Two folded steel beams run along each track of our carrier, one on either side of the road wheels. I need the piece that holds them apart and makes them one frame.

The facing backs of the beams are 124 mm apart. There are three places per track, at x = -60, 255 and 570 mm. At the last two both beams have a 14 mm hole on the axis; at -60 they have only a 4 mm vent. Road wheels swing past the place at -60 and leave a free circle of 31 mm round the axis.

Skid steering pushes one beam toward the other with up to 1.9 kN. The frame is coated after joining and then runs in mud and water. Yearly need: 1,200.

A tube welded between the beams fits the narrow place at x = -60 and needs no screws where mud packs. I choose 20 mm outside and 14 inside, in S355, sawn to 124 mm.

With 20 mm in a free circle of 31, the wheels pass with over 5 mm to spare. The section is 160 mm², so 1.9 kN gives only 12 MPa. The 3 mm wall is there for the weld round each end.

The 14 mm bore continues the holes in the beams, so at two places the tube is open right through and drains. At -60 the small vents let gas out during welding. The saw cut sets the spacing of the beams, so length and squareness are what to inspect.

CAD program (FreeCAD, mm):

```python
"""Beam spacer."""

import FreeCAD as App
import Part
from FreeCAD import Vector

BEAM_V = 62
SPACER_D = 20
SPACER_BORE = 14

d = SPACER_D
bore = SPACER_BORE
length = 2 * BEAM_V

piece = Part.makeCylinder(d / 2, length).cut(Part.makeCylinder(bore / 2, length))

result = piece
Part.show(result)
```
